Design the fixed inner length of a spraying drone's folding arm. It joins the centre frame to the fold hinge.

Stations run outward from the inner face of the inboard frame clamp.
- Two frame clamps, bored 40 mm, grip at 0 to 16 and 59 to 75 mm.
- A 4 mm dowel stands up from the inboard clamp at 8 mm, to set the arm's rotation.
- The hinge's sleeve, bored 40.05 mm, covers 217 to 266 mm and ends in a shoulder.
- A 4 mm blind rivet enters from below through the sleeve at 234 mm.
- Two 5 mm leads and one 3 mm lead run inside, to a 22 x 10 mm socket in the outer end.
- The rotor, at 664 mm, lifts with up to 225 N.
- Wet outdoor use; 800 a year.

The bending moment sets the wall. At the middle of the outboard clamp, 67 mm out, it is 225 x 0.597 = 134 N m. A 40 mm tube with a 1.5 mm wall has a section modulus of 1,683 mm³, so the stress is 80 MPa, against a yield of 276 MPa for 6061-T6. The 37 mm bore has ample room for the socket and leads.

The tube is 266 mm long, from the clamp's inner face to the hinge's shoulder. It is sawn from drawn stock and skimmed to 40 h9, so that it enters the sleeve and the clamps close on it evenly.

Two 4.1 mm holes pierce the lower wall only, at 8 and 234 mm. One jig drills both, which keeps hinge and frame in line. At the rivet the nominal stress is 57 MPa. The hole's edge could triple that to about 172 MPa if the sleeve carried nothing, which is still below yield.

The part in OpenSCAD (millimetres):

```openscad
/* Inner tube. z runs outward from its inner end, the brief's zero, and x points down.
   TUBE_START, ROOT_AT and FOLD_AT count from a point 76 mm further inboard. */

$fn = 96;
eps = 0.01;

TUBE_D = 40;
TUBE_WALL = 1.5;
TUBE_START = 76;
FOLD_AT = 348;
ROOT_AT = 84;
HINGE_L = 55;
HINGE_SEAT_L = 49;
RIVET_X = 38;
RIVET_HOLE = 4.1;
DOWEL_D = 4;

INNER_END = FOLD_AT - HINGE_L + HINGE_SEAT_L;
INNER_HOLES = [[DOWEL_D + 0.1, ROOT_AT], [RIVET_HOLE, FOLD_AT - RIVET_X]];  // diameter, station

module tube(d, bore, length) {
    difference() {
        cylinder(d = d, h = length);
        translate([0, 0, -eps])
            cylinder(d = bore, h = length + 2 * eps);
    }
}

difference() {
    tube(TUBE_D, TUBE_D - 2 * TUBE_WALL, INNER_END - TUBE_START);
    for (hole = INNER_HOLES)
        translate([0, 0, hole[1] - TUBE_START])
            rotate([0, 90, 0])
                cylinder(d = hole[0], h = TUBE_D);
}
```
